This housing carries a robot's wrist joint and joins it to the next link. Datum: where the joint axis (z, toward the output) crosses the branch axis (x).

- Gear: 70 mm flange on z = 20, eight M3 on a 64 circle; its 54 boss centres it and ends at 17.5.
- Stator: 50 across, bonded, z = 3.5 to 11.5; windings 4 longer each way. The motor's leads go back through the wall in a 6 mm hole at radius 24, 18°.
- Bearing: 26 x 5, front face at z = -2.5. A flat retainer holds it from the front, with three M3 on a 32.4 circle at 80°, 200° and 320°.
- Board posts: three M3 at radius 28.5, at ±60° and 180°, from z = -9.5.
- Brake guide: 8 mm, pressed in at radius 21.5, 140°, from behind.
- Sliding ring on the end face, z = 41.5.
- Next link: socket 68.5 across, 9.6 deep, against a shoulder at x = 39; ten radial M3 and a 3 mm pin at x = 43.65.

Wires pass from the rear bay into the branch. A cap closes the rear. Peak torque is 28 N m. 600 a year.

A hollow tee with a wall across its middle suits a casting, and 600 a year pay for a pattern but hardly for a die. It is sand cast in A356 round three cores, with 3.4 walls, then milled where parts fit, and painted.

The machined bores step down from the output end: 70.4 round the gear, 54 for its boss, 50.05 for the bonded stator and 26.012 for the bearing. All are cut from one side, so they share an axis.

The rear core also hollows a ring round the motor barrel. It stops at z = 10 and leaves 10 mm of metal under the gear seat, three diameters for the M3 threads.

A 30 x 29 window lets the wires into the branch. The rear rim slopes by 20° and is longest on that side, so about 17 mm of wall remains behind the window. A square rim would leave 4.

The spigot is 68.42 across with a 58 bore. Bent by 28 N m it sees less than 3 MPa, even across its threads.

The part in CadQuery (millimetres):

```python
"""Wrist housing."""

import math
import cadquery as cq

RIM_SLANT = 20
RING_ANGLES = [side * a for side in (1, -1) for a in (30, 60, 90, 120, 150)]
SPIGOT_PLAY = 0.08
LEAD_IN = 0.5
SEAT_PLAY = 0.012
PIN_IN = 1
CUP_D = 8

D, WALL, END, RIM = 76, 3.4, 41.5, -27
BRANCH, NECK, SPIGOT, SPIGOT_L, THROAT, BLEND = 75, 39, 68.5, 9.3, 58, 2.5
GEAR, GEAR_BOSS, GEAR_PCD, GEAR_SCREWS = 70, 54, 64, 8  # size 14 strain wave gear
SEAT, GEAR_BACK, LEDGE = 20, 17.5, 10
STATOR, STATOR_RIM, STACK_Z, BARREL = 50, 1.6, 3.5, 57
BEARING_D, BEARING_L = 26, 5
WALL_FRONT, WALL_BACK = -2.5, -9.5
RETAINER_PCD = 32.4
SOLENOID = (22.5, 140)
WINDOW = (-23, 6, 30)
LEAD = (6, 24, 18)
POST_R, POSTS = 28.5, (60, -60, 180)
M, PITCH, CORE = 3, 0.5, 2.5


def polar(r, angle, z=0):
    return (r * math.cos(math.radians(angle)), r * math.sin(math.radians(angle)), z)


def circle_of(pcd, count, z, start=0):
    return [polar(pcd / 2, start + k * 360 / count, z) for k in range(count)]


def chamfered(points):
    """A closed outline; a third number at a corner is its chamfer."""
    out = []
    for before, point, after in zip(points[-1:] + points[:-1], points, points[1:] + points[:1]):
        if len(point) == 2:
            out.append(point)
            continue
        for other in (before, after):
            share = point[2] / math.dist(point[:2], other[:2])
            out.append((point[0] + (other[0] - point[0]) * share, point[1] + (other[1] - point[1]) * share))
    return out


def spin(profile, plane="XZ"):
    """Revolves a half section (radius, height) about Z, or about X on the plane ZX."""
    return cq.Workplane(plane).polyline(chamfered(profile)).close().revolve(360, (0, 0, 0), (0, 1, 0))


def drilled(d, length):
    """A drill with its mouth at the origin, pointing up; the length is without the tip."""
    return spin([(0, -0.3), (d / 2, -0.3), (d / 2, length), (0, length + 0.3 * d)])


def plain(d, through):
    return drilled(d, through + 0.5)


def reamed(d, length):
    return drilled(d, length + 0.8)


def tapped(length):
    drill_l = length + 2 * PITCH
    return spin([(0, -0.3), (M / 2, -0.3), (M / 2, length), (CORE / 2, drill_l), (0, drill_l + 0.3 * CORE)])


def down(tool):
    return tool.rotate((0, 0, 0), (1, 0, 0), 180)


def housing_bores():
    wall = WALL_BACK * -1 + WALL_FRONT
    lead_d, *lead = LEAD
    tools = [down(tapped(SEAT - LEDGE + 2.2)).translate(p)
             for p in circle_of(GEAR_PCD, GEAR_SCREWS, SEAT, 180 / GEAR_SCREWS)]
    tools += [tapped(7).translate(polar(POST_R, a, WALL_BACK)) for a in POSTS]
    tools += [tapped(wall + 1).translate(p) for p in circle_of(RETAINER_PCD, 3, WALL_BACK, SOLENOID[1] + 60)]
    tools.append(reamed(CUP_D, wall).translate(polar(SOLENOID[0] - PIN_IN, SOLENOID[1], WALL_BACK)))
    # the motor's leads go straight back through the wall, ahead of the stator as it slides in
    tools.append(plain(lead_d, wall + 1).translate(polar(*lead, WALL_BACK)))

    # the ten screws of the interface, with the seat of the alignment pin
    through = (SPIGOT - THROAT) / 2 + 1.5
    entry = (NECK + SPIGOT_L / 2, 0, SPIGOT / 2)
    tools += [down(tapped(through)).translate(entry).rotate((0, 0, 0), (1, 0, 0), a) for a in RING_ANGLES]
    tools.append(down(reamed(M, through - 1)).translate(entry))
    return tools


def housing_bay():
    """What the rear core leaves hollow: the electronics bay, and the ring round the motor barrel with its ribs, which have draft."""
    inner = D / 2 - WALL
    lean = (LEDGE - WALL_BACK) * math.tan(math.radians(1))
    bay = spin([(0, -120), (inner, -120), (inner, WALL_BACK), (inner - lean, LEDGE, 2),
                (BARREL / 2 + lean, LEDGE, 2), (BARREL / 2, WALL_BACK), (0, WALL_BACK)])
    spread = 2 * END * math.tan(math.radians(1))
    rib = (
        cq.Workplane("XY", origin=(POST_R + 2, 0, WALL_BACK))
        .rect(14, 7)
        .workplane(offset=END)
        .rect(14 + spread, 7 + spread)
        .loft()
    )
    for angle in POSTS:
        bay = bay.cut(rib.rotate((0, 0, 0), (0, 0, 1), angle))
    return bay


def housing_branch_room():
    """What the side core leaves hollow: the branch and its cable window."""
    (low, high, wide), inner = WINDOW, BRANCH / 2 - WALL - 0.5
    window = (
        cq.Workplane("YZ", origin=(0, 0, (low + high) / 2))
        .rect(wide, high - low)
        .extrude(D / 2 + 1)
        .edges("|X")
        .fillet(6)
    )
    return (
        spin([(0, 0), (inner, 0), (inner, NECK - 8), (THROAT / 2, NECK - 3), (THROAT / 2, 200), (0, 200)], "ZX")
        .cut(cq.Workplane("XY").cylinder(300, D / 2 + 0.5))
        .union(window)
        .cut(cq.Workplane("XY").cylinder(300, D / 2 - WALL - 1))
    )


def housing_tee():
    """Barrel and branch with the blend between them, longer than they end up."""
    return (
        cq.Workplane("XY")
        .cylinder(2 * D, D / 2)
        .rotate((0, 0, 0), (0, 0, 1), 180)
        .union(spin([(0, 0), (BRANCH / 2, 0), (BRANCH / 2, 1.2 * D), (0, 1.2 * D)], "ZX"))
        .edges("%BSPLINE")
        .fillet(BLEND)
    )


def housing():
    tip, fit = NECK + SPIGOT_L, (SPIGOT - SPIGOT_PLAY) / 2

    # side view: output end, neck and the slanted rear rim
    slope = math.tan(math.radians(RIM_SLANT))
    side_view = (
        cq.Workplane("XZ")
        .polyline([(-D, RIM + D * slope), (NECK, RIM - NECK * slope), (NECK, END), (-D, END)])
        .close()
        .extrude(D, both=True)
    )

    # the machined bores from the output end inward: gear, its pilot, stator, windings, bearing, shaft
    gear, pilot = (GEAR + 0.4) / 2, GEAR_BOSS / 2
    stator, windings = (STATOR + 0.05) / 2, (STATOR - STATOR_RIM) / 2
    bearing, shaft = (BEARING_D + SEAT_PLAY) / 2, (BEARING_D - 3) / 2
    bearing_floor = WALL_FRONT - BEARING_L
    bores = spin([
        (0, END + 1), (gear, END + 1), (gear, SEAT),
        (pilot, SEAT, LEAD_IN), (pilot, GEAR_BACK - 1),
        (stator, GEAR_BACK - 1, LEAD_IN), (stator, STACK_Z),
        (windings, STACK_Z), (windings, WALL_FRONT),
        (bearing, WALL_FRONT, LEAD_IN), (bearing, bearing_floor),
        (shaft, bearing_floor), (shaft, WALL_BACK - 1), (0, WALL_BACK - 1),
    ])

    shell = (
        housing_tee()
        .intersect(side_view)
        .union(spin([(0, NECK), (fit, NECK), (fit, tip, LEAD_IN), (0, tip)], "ZX"))
        .cut(housing_bay())
        .cut(housing_branch_room())
        .cut(bores)
    )
    for tool in housing_bores():
        shell = shell.cut(tool)
    return shell


result = housing()
```
